A short shaft holds the turning half of a drone motor in its bearings and centres the propeller.

- Datum: underside of the lower bearing, with heights upward.
- Bearings: two of 17 mm bore, from 0 to 10 mm and from 29 to 36 mm, with a loose spacer between their inner rings.
- A washer and an M6 screw close the stack from below.
- Rotor bell: 20 mm bore from 41 to 53 mm, pressed on. Its flat top is at 53 mm.
- Propeller hub: sits on that top, with a 24 mm pilot hole 8 mm deep.
- Load: 260 N of lift, from the bell down to the lower bearing. Drive torque goes straight from bell to propeller.
- Wet, with crop chemicals.
- 80,000 a year.

No drive torque passes here, so the shaft needs true diameters and resistance to rust more than strength. Stainless 303 gives both and cuts freely, which matters at 80,000 a year. The journal, seat and head are turned from bar in one chucking, so they share an axis.

Three steps do the work. The 17 mm journal ends in a shoulder at 36 mm, against the upper bearing. Its foot stops 0.3 mm inside the lower bearing, so the washer clamps the rings and not the shaft. Next comes a 20 mm press seat, 0.06 mm over the bell's bore. On top a 24 mm head, 4 mm high, enters the propeller's pilot hole.

The head also overlaps the bell by 2 mm all round, so lift pulls on metal and doesn't rely on the press fit: 260 N on about 134 mm² is 2 MPa. An M6 thread 13 mm deep takes the closing screw.

The model, in CadQuery:

```python
"""Rotor shaft. Heights here are 33 mm more than in the brief: the lower bearing's underside is on z = 33."""

import cadquery as cq

PITCH = {3: 0.5, 4: 0.7, 5: 0.8, 6: 1, 8: 1.25, 10: 1}  # by thread diameter; the shaft's thread is M6
LOWER_BEARING, UPPER_BEARING = (17, 22.8, 35, 10), (17, 21.2, 30, 7)  # 6003 and 6903, both sealed and of C3 clearance: bore, inner ring, outside, width
LOWER_BEARING_Z, UPPER_BEARING_Z = 33, 62
BELL_TOP = 86
SHAFT_SEAT_D, SPIGOT_D = 20, 24


def spin(profile):
    """Revolves an outline of (radius, height) about the z axis."""
    return cq.Workplane("XZ").polyline(profile).close().revolve(360, (0, 0, 0), (0, 1, 0))


def tap_drill(d, depth):
    r = d / 2
    core, run_out = r - PITCH[d] / 2, depth + 2 * PITCH[d]
    return spin([(0, -1), (r, -1), (r, depth), (core, depth), (core, run_out), (0, run_out + 0.6 * core)])


SHAFT_FOOT, SHAFT_TOP, SHAFT_TAP = LOWER_BEARING_Z + 0.3, BELL_TOP + 4, 13


def shaft_profile():
    """Journal, press seat in the bell, and the head that centres the propeller."""
    journal, seat, head, shoulder = LOWER_BEARING[0] / 2 + 0.004, SHAFT_SEAT_D / 2 + 0.03, SPIGOT_D / 2 - 0.03, UPPER_BEARING_Z + UPPER_BEARING[3]
    return [(journal - 0.5, SHAFT_FOOT), (journal, SHAFT_FOOT + 1), (journal, shoulder), (seat - 0.3, shoulder), (seat, shoulder + 1), (seat, BELL_TOP), (head, BELL_TOP), (head, SHAFT_TOP)]


shaft = (
    spin([(0, SHAFT_FOOT), *shaft_profile(), (0, SHAFT_TOP)])
    .faces(">Z").edges().chamfer(0.5)
    .cut(tap_drill(6, SHAFT_TAP).translate((0, 0, SHAFT_FOOT)))
)

result = shaft
```
